Design the piece that carries a propeller on the front of an electric motor. z = 0 is the face of the rotor's bell that it stands on, 35 mm across. A boss on the bell, 30 mm in diameter, rises to z = 4; a shaft flange, 17 mm, goes on to z = 6. Then the shaft, with a 1 mm fillet at the flange, is 11.98 mm up to z = 23.7 and 9.98 mm beyond, where it centres the propeller. The bell has four M4 threads on a 22 mm circle, from z = 4 down to z = -3.5. The propeller's seat must be at z = 24 and at least 38 mm across. Four M5 x 45 bolts on a 30 mm circle pass a 4 mm washer and a boss of 27 to 33 mm. Loads: 6.7 N m, 250 N forward, 29 N m bending, 7,000 rpm. Make 200 a year.

Two sets of screws have to share one face. The M4 screws that hold the hub stand at 45° to the propeller's M5 threads, with their heads sunk 4.5 mm, so the seat stays flat.

I turn the hub from 7075-T6 bar, with a cone from 35 mm at the bell to 42 mm at z = 17. After the edge chamfer the seat is 40 mm across. The 12 mm bore is bonded to the shaft over about 16 mm, which centres the hub and lets the shaft share the bending. The recesses for boss and flange have play, so they don't fight that bore.

With the thinnest propeller the bolts enter 14 mm, so the threads are full for 15 mm. Their drilled holes end about 0.7 mm above the boss recess. With the thickest, 8 mm still engages. Two shallow round grooves run round the cone. The finish is black anodising.

The part in FreeCAD (millimetres):

```python
"""Propeller hub."""

import math
import FreeCAD as App
import Part
from FreeCAD import Vector

EDGE = 0.3  # broken edges
LEAD_IN = 0.5  # chamfers on seats and bores
DRILL_POINT = 140
M4_CLEAR = 4.5
PITCH = {4: 0.7, 5: 0.8, 6: 1.0}
TAP_LEAD = 2.5  # pitches at a tap's tip that leave no full thread
CROWN_D = 35
PILOT_D, PILOT_L = 30, 4
HUB_L = 24
HUB_D = 42
HUB_CONE_L = 17
HUB_CHAMFER = 1
GROOVES_Z, GROOVE_R, GROOVE_DEEP = (5, 12.2), 2, 0.7
HUB_BORE = 12
RECESS_PLAY, FLANGE_ROOM = 0.3, 20  # round the bell's pilot and the shaft's flange
HUB_SCREW_PCD = 22
HUB_SCREW_ANGLE = 45
COUNTERBORE_D, COUNTERBORE_DEEP = 7.5, 4.5
PROP_PCD = 30
PROP_FULL_THREAD, PROP_DRILL = 15, 18.2
PROP_THREAD = PROP_FULL_THREAD + TAP_LEAD * PITCH[5]
COLLAR_FILLET = 1
FLANGE_L = 2

DOWN = Vector(0, 0, -1)


def tap_drill(d):
    return d - PITCH[d]


def rims(part, d, z):
    """The circular edges of that diameter at that height."""
    return [e for e in part.Edges if isinstance(e.Curve, Part.Circle) and abs(2 * e.Curve.Radius - d) < 1e-3 and abs(e.Curve.Center.z - z) < 1e-3]


def turned(points):
    """The solid of revolution about Z of a closed (radius, height) profile."""
    outline = [Vector(r, 0, z) for r, z in points]
    face = Part.Face(Part.makePolygon(outline + outline[:1]))
    return face.revolve(Vector(0, 0, 0), Vector(0, 0, 1), 360)


def polar(pcd, start=0):
    """Four places on a pitch circle on the hub's top face."""
    return [App.Rotation(Vector(0, 0, 1), start + 90 * i).multVec(Vector(pcd / 2, 0, HUB_L)) for i in range(4)]


def blind_hole(d, depth, drill_d=None, drill_depth=None):
    """A hole down from z = 0 with a chamfered mouth and the drill's point; a thread stands at its major diameter."""
    r, end = (drill_d or d) / 2, drill_depth or depth
    step = [(r, -depth), (d / 2, -depth)] if drill_d else []
    return turned([(0, 0), (0, -end - r / math.tan(math.radians(DRILL_POINT / 2))), (r, -end), *step, (d / 2, -EDGE), (d / 2 + EDGE, 0)])


def tapped_hole(d, depth, drill_depth):
    return blind_hole(d, depth, tap_drill(d), drill_depth)


def hub_groove(z):
    """The centre of the round groove at that height on the hub's cone."""
    flank = Vector(HUB_D / 2 - CROWN_D / 2, 0, HUB_CONE_L)
    outward = Vector(flank.z, 0, -flank.x).normalize()
    return Vector(CROWN_D / 2, 0, 0) + flank * (z / HUB_CONE_L) + outward * (GROOVE_R - GROOVE_DEEP)


PILOT_RECESS = (PILOT_D / 2 + RECESS_PLAY, PILOT_L + RECESS_PLAY)
FLANGE_RECESS = (FLANGE_ROOM / 2, PILOT_L + FLANGE_L + RECESS_PLAY)

thread = tapped_hole(5, PROP_THREAD, PROP_DRILL)
hub = turned([
    (PILOT_RECESS[0], LEAD_IN),
    (PILOT_RECESS[0] + LEAD_IN, 0),
    (CROWN_D / 2, 0),
    (HUB_D / 2, HUB_CONE_L),
    (HUB_D / 2, HUB_L - HUB_CHAMFER),
    (HUB_D / 2 - HUB_CHAMFER, HUB_L),
    (HUB_BORE / 2 + LEAD_IN, HUB_L),
    (HUB_BORE / 2, HUB_L - LEAD_IN),
    (HUB_BORE / 2, FLANGE_RECESS[1] + COLLAR_FILLET),
    (HUB_BORE / 2 + COLLAR_FILLET, FLANGE_RECESS[1]),
    FLANGE_RECESS,
    (FLANGE_RECESS[0], PILOT_RECESS[1]),
    PILOT_RECESS,
])
for c in map(hub_groove, GROOVES_Z):
    hub = hub.cut(Part.makeTorus(c.x, GROOVE_R, Vector(0, 0, c.z)))
for p in polar(HUB_SCREW_PCD, HUB_SCREW_ANGLE):
    hub = hub.cut(Part.makeCylinder(M4_CLEAR / 2, HUB_L, p, DOWN))
    hub = hub.cut(Part.makeCylinder(COUNTERBORE_D / 2, COUNTERBORE_DEEP, p, DOWN))
for p in polar(PROP_PCD):
    hub = hub.cut(thread.translated(p))
hub = hub.makeChamfer(EDGE, rims(hub, COUNTERBORE_D, HUB_L))

result = hub
Part.show(result)
```
